Rods keep a palletizing robot's tool level, and each of their four pivots turns on one of these. The link that holds it has a 50 mm H7 socket, 20 mm deep, with a 24 mm wall behind it that has six 6.6 mm holes on a 36 mm circle. From that link's face, outward, the rod's eye begins at 3 mm. A seal for a 40 mm shaft lies between 4 and 11 mm. Two taper roller bearings, 30 × 55 × 17 mm with a 4 mm spacer between them, fill 12 to 50 mm.

The inner rings are pressed on, then clamped by a plate with one M8 screw from the outer end. The rod pushes or pulls with up to 10 kN, at most 31 mm from the face. The robots need 1,600 of them a year.

The pin stands out from its link like a stub, so bending decides. At the foot of the bearing seat 10 kN acts 19 mm away: 190 N m on a 30 mm section gives 72 MPa. Heat-treated 42CrMo4 has ample reserve, and the bearings' bore can set the diameter.

- The head is 49.96 mm across and fills the socket. Six M6 threads in its end take screws through the wall, so nothing shows on the rod's side. The head stands 2 mm proud and clears the eye by 1 mm.
- A 40 mm land is the seal's track, and its end at 12 mm is the shoulder for the first inner ring.
- The seat is 30.02 mm, a light press fit. It ends at 49 mm, 1 mm short of the second ring, so the plate presses on the ring and not on the pin. The M8 thread is 16 mm deep.

It is turned from bar; seat and seal land are then ground.

The model, in build123d:

```python
"""Rod pin."""

import math
from dataclasses import dataclass
from build123d import *

EDGE = 0.5
PILOT_PLAY = 0.04
BEARING_GRIP = 0.02
PITCH = {3: 0.5, 4: 0.7, 5: 0.8, 6: 1, 8: 1.25, 10: 1.5, 12: 1.75, 16: 2}


def polar(radius, angle, about=(0, 0)):
    return about[0] + radius * math.cos(math.radians(angle)), about[1] + radius * math.sin(math.radians(angle))


def ring(diameter, count, start=0.0):
    return [polar(diameter / 2, start + 360 * k / count) for k in range(count)]


def up(z, at=(0, 0)):
    return Plane((*at, z), (1, 0, 0), (0, 0, 1))


def down(z, at=(0, 0)):
    return Plane((*at, z), (1, 0, 0), (0, 0, -1))


CENTRE = [(0, 0)]


def turned(profile):
    """A solid of revolution about Z from (radius, z) points."""
    return Solid.revolve(Face(Wire.make_polygon([(r, 0, z) for r, z in profile])), 360, Axis.Z)


def stepped(outside, inside=(), edge=EDGE):
    """The half section of a turned piece. Steps are (diameter, from z, to z), rising in z; outer corners are chamfered."""
    inside = inside or [(0, outside[0][1], outside[-1][2])]
    points = [(d / 2, z) for d, *ends in outside for z in ends] + [(d / 2, z) for d, *ends in inside for z in ends][::-1]
    profile = []
    for a, b, c in zip(points[-1:] + points, points, points[1:] + points[:1]):
        if edge and b[0] and (b[0] - a[0]) * (c[1] - b[1]) - (b[1] - a[1]) * (c[0] - b[0]) > 0:
            profile += [tuple(v + (w - v) * edge / math.dist(b, p) for v, w in zip(b, p)) for p in (a, c)]
        else:
            profile.append(b)
    return profile


@dataclass
class Holes:
    """Holes at points of a face, whose normal points out of the metal."""
    plane: Plane
    points: list
    drill: float
    depth: float
    through: bool = True
    thread: float = 0
    pitch: float = 0
    thread_depth: float = 0
    sink: float = 0  # diameter of the counterbore or countersink
    sink_depth: float = 0  # 0: a countersink of 90 degrees
    reamed: bool = False

    def places(self, lift=0.0):
        """Where the screw heads bear."""
        return [self.plane.location * Pos(x, y, lift - self.sink_depth) for x, y in self.points]

    def mouth(self):
        return max(self.sink, self.drill, self.thread)

    def threads(self):
        return [{"male": False, "d": self.thread, "pitch": self.pitch, "from": list(a.position), "to": list(b.position)}
                for a, b in zip(self.places(), self.places(self.sink_depth - self.thread_depth))]

    def solids(self):
        r, mouth = self.drill / 2, (self.thread or self.drill) / 2
        profile = [(0, 0), (mouth, 0)]
        if self.sink:
            profile[1:] = [(self.sink / 2, 0), *([(self.sink / 2, -self.sink_depth), (mouth, -self.sink_depth)] if self.sink_depth else [(mouth, mouth - self.sink / 2)])]
        if 0 < self.thread_depth < self.depth:
            profile += [(mouth, -self.thread_depth), (r, -self.thread_depth)]
        profile += [(profile[-1][0], -self.depth), (0, -self.depth - (0 if self.through else r * math.tan(math.radians(20))))]
        return [at * turned(profile) for at in self.places(self.sink_depth)]


def tapped(plane, points, size, depth, through=False):
    return Holes(plane, points, round(size - PITCH[size] + 0.01, 1), depth + (0 if through else 3 * PITCH[size]), through, size, PITCH[size], depth)


def cut(*features):
    for feature in features:
        add(feature.solids(), mode=Mode.SUBTRACT)


def lathe_piece(profile, *features):
    with BuildPart() as piece:
        with BuildSketch(Plane.XZ):
            Polygon(*profile, align=None)
        revolve(axis=Axis.Z)
        cut(*features)
    return piece.part


@dataclass
class Bearing:
    bore: float
    od: float
    width: float
    cup: float  # width of the outer ring
    track: tuple  # its raceway: least and greatest diameter


ROD_BEARING = Bearing(30, 55, 17, 13, (44.4, 51.9))
PAIR_GAP = 4
ROD_SEAL = (40, 52, 7)
PIN_HEAD = 50
PIN_SUNK = 20
PIN_POINTS = ring(36, 6, 30)
ROD_PAIR = 31  # middle of the pair
ROD_CONES = [ROD_PAIR + way * (PAIR_GAP / 2 + ROD_BEARING.width) for way in (-1, 1)]  # backs of the inner rings
ROD_PIN = stepped([(PIN_HEAD - PILOT_PLAY, -PIN_SUNK, 2), (ROD_SEAL[0], 2, ROD_CONES[0]), (ROD_BEARING.bore + BEARING_GRIP, ROD_CONES[0], ROD_CONES[1] - 1)])
ROD_PIN_HOLES = [tapped(down(-PIN_SUNK), PIN_POINTS, 6, 14.5), tapped(up(ROD_CONES[1] - 1), CENTRE, 8, 16)]

result = lathe_piece(ROD_PIN, *ROD_PIN_HOLES)
```
